One crank pin on the left of a six-legged toy drives both the middle and the rear leg. The middle leg hangs on the crank pin itself, and this link must rock the rear leg and keep the middle one from swinging freely.

- Crank pin: 4.6 mm journal, turning endlessly in the link at 75 rpm without grease.
- Rear leg's pin: 3 mm, 21.6 mm from the crank pin.
- Middle leg's pin: 3 mm, 12 mm from the crank pin, 70° above the line to the rear pin.
- Both 3 mm pins are snap pins for a seat 2 mm long.
- The legs' bosses begin 2.1 mm outside the link's inner face at the eyes, so nothing may stand out on that side. Toward the body 1.6 mm and more is free, except within 4 mm of the crank pin and where the front leg's link swings. That is a bar 3.4 mm wide on the same crank pin, 0.2 mm inside this link, and it comes within 25° of the line to the middle leg's pin.
- Loads: 3.2 N along the line to the rear pin. About 0.5 N at the middle foot, 29.7 mm below the crank pin, puts 1.2 N on the 12 mm arm.
- Build rate: 100,000 toys a year, one in each.

Both legs can be served by one forked plate: a long arm to the rear leg and a short one at 70° to the middle leg. The middle leg is then held at two points, the crank pin and the short arm, and moves with the link as one body.

I mould it in acetal, which runs dry on the crank pin. The plate is 2 mm thick, with bores of 4.8 and 3.2 mm for 0.2 mm of play. The long arm is 5.3 mm deep, and a rib 10.4 mm long stands 1.6 mm proud on the body side, the only side with room.

That rib has a price. A flat plate could be turned over for the other side of the toy; this one needs a mirrored partner. Two slots and a round hole pierce the arms, and a notched tab ends the long one.

CAD program (build123d, mm):

```python
"""Left rear link. A fork on the crank pin: its long arm rocks the rear leg, its short arm holds the middle leg."""

import math
from build123d import *

DRAFT = 0.8  # degrees, the default of post(); this link's rib and bores are straight
PLAY = 0.2  # in moulded pivots, on diameter and endwise
LEG_PIN_D = 3
JOURNAL_D = 4.6  # of the crank pin, under the links
LINK_T, EYE_D, CRANK_EYE_D = 2, 6.6, 7.6
REAR_LINK, REAR_LINK_FORK = 21.6, 70  # its second arm holds the middle leg, at this angle
REAR_LINK_TAB = [(3.6, -3), (7.2, 0.9), (4.7, 3.9), (3.3, 2.7), (2.2, 2.6)]  # beyond the rear eye
ARM = 12


def post(d, tip, root, draft=DRAFT):
    """A round post or hole of that diameter at its tip, which thickens toward its root."""
    way = Vector(root) - Vector(tip)
    plane = Plane(tip, z_dir=way)
    if not draft:
        return Solid.make_cylinder(d / 2, way.length, plane)
    return Solid.make_cone(d / 2, d / 2 + way.length * math.tan(math.radians(draft)), way.length, plane)


middle = Vector(ARM, 0).rotate(Axis.Z, REAR_LINK_FORK)
low, high = -2, 3.3
tab = [(REAR_LINK + along, across) for along, across in REAR_LINK_TAB]
with BuildPart() as link:
    with BuildSketch(Plane.YZ):
        Circle(CRANK_EYE_D / 2)
        Polygon((0, low), (REAR_LINK, low), (REAR_LINK + 1, -3), *tab, (REAR_LINK, high), (0, high), align=None)
        with Locations(Rot(0, 0, REAR_LINK_FORK)):
            Rectangle(ARM, 5.6, align=(Align.MIN, Align.CENTER))
        with Locations(middle, (REAR_LINK, 0)):
            Circle(EYE_D / 2 + 0.1)
        with Locations(middle, (REAR_LINK, 0)):
            Circle((LEG_PIN_D + PLAY) / 2, mode=Mode.SUBTRACT)
        with Locations(middle * 0.56):
            Circle(1.3, mode=Mode.SUBTRACT)
        with Locations((9.6, 0.6), (15.6, 0.6)):
            SlotOverall(4.8, 1.8, mode=Mode.SUBTRACT)
    extrude(amount=LINK_T)
    with BuildSketch(Plane.YZ):  # stiffening rib, and the ledge of the tab
        with Locations((13.4, high - 0.7)):
            SlotOverall(10.4, 1.4)
        Polygon(*tab[1:4], Vector(tab[1]) + Vector(tab[3]) - Vector(tab[2]), align=None)
    extrude(amount=1.6, dir=(-1, 0, 0))
    add(post(JOURNAL_D + PLAY, (-2, 0, 0), (5, 0, 0), 0), mode=Mode.SUBTRACT)

result = link.part
```
